In the pivots of a lifting parallelogram, a pin turns in two greased bronze bushes and carries a flat link at each end. The pressed-in bushes have a bore of 29.94 mm, and their flanges measure 209 mm from end to end. The links are 15 mm thick with 20 mm holes, are held by M12x20 flange bolts of grade 10.9, and must turn together with the pin, from 26° above level to 19° below. The worst wheel load puts 4.9 kN along the pin and a bending moment of 317 N m into it from each link. Soil and water get at the ends. The yearly need is 480.

The journal rubs under load in dirt, so it should be hard and smooth. I start from hardened shafting, turn both ends and grind the journal to 29.85 mm. That leaves 0.09 mm for grease in the bushes. Bending gives 317,000 / 2,611 = 121 MPa.

The links must be clamped hard, yet the bushes must stay free. Shoulders 210 mm apart do both: the links are drawn against them, and the bush flanges keep 1 mm of play in all. The shoulders don't take the 4.9 kN along the pin: a bush flange pushes the link beside it outward, and the bolts carry half of that, 2.45 kN, through the pin to the other link.

The 317 N m must cross the shoulder too, a ring of 28.85 mm outside and 20 mm inside. Its lever is (28.85² + 20²) / (8 × 28.85) = 5.34 mm, so the ring stays shut all round only while the bolt pulls with 317,000 / 5.34 + 2,450 = 61,800 N. An M12 bolt of grade 10.9 gives about 60 kN when fully tightened. The worst load therefore just begins to lift one edge of the link. There is no margin for a slack or softer bolt, so the bolts must be tightened to their full torque.

Beyond each shoulder a 19.6 mm spigot centres the link. It ends 0.5 mm short of the link's outer face, so the bolt's flange presses on the link and not on the pin. Each end has an M12 thread, 24 mm deep, in the bar's softer core. The ends are zinc-plated with the journal masked, then baked, because hardened steel can turn brittle in the plating bath.

The model, in CadQuery:

```python
"""Link pin."""

import math
import cadquery as cq

PITCH = {3: 0.5, 4: 0.7, 5: 0.8, 6: 1, 8: 1.25, 10: 1.5, 12: 1.75, 16: 2, 20: 2.5}
LINK_T = 15
LINK_X = 105
BUSH_BORE = 30
LINK_HOLE = 20
SPIGOT_PLAY = 0.4
PIN_THREAD_DEPTH = 24
LINK_PIN_D = BUSH_BORE - 0.15  # a bush closes by 0.06 as it is pressed in


def turned(profile):
    """Revolves corners (radius, z) about z."""
    return cq.Workplane("XZ").polyline(profile).close().revolve(360, (0, 0, 0), (0, 1, 0))


def tap(d, depth):
    """A blind thread, with its core hole three pitches deeper."""
    core = (d - PITCH[d]) / 2
    bottom = depth + 3 * PITCH[d]
    profile = [(0, 0), (d / 2, 0), (d / 2, depth), (core, depth), (core, bottom), (0, bottom + core * math.tan(math.radians(31)))]
    return turned(profile)


r, spigot, end = LINK_PIN_D / 2, (LINK_HOLE - SPIGOT_PLAY) / 2, LINK_X + LINK_T - 0.5
half = [(r, LINK_X - 0.5), (r - 0.5, LINK_X), (spigot, LINK_X), (spigot, end - 1), (spigot - 1, end), (0, end)]
thread = tap(12, PIN_THREAD_DEPTH).translate((0, 0, -end))

result = turned(half + [(a, -z) for a, z in half[::-1]]).cut(thread).cut(thread.mirror("XY"))
```
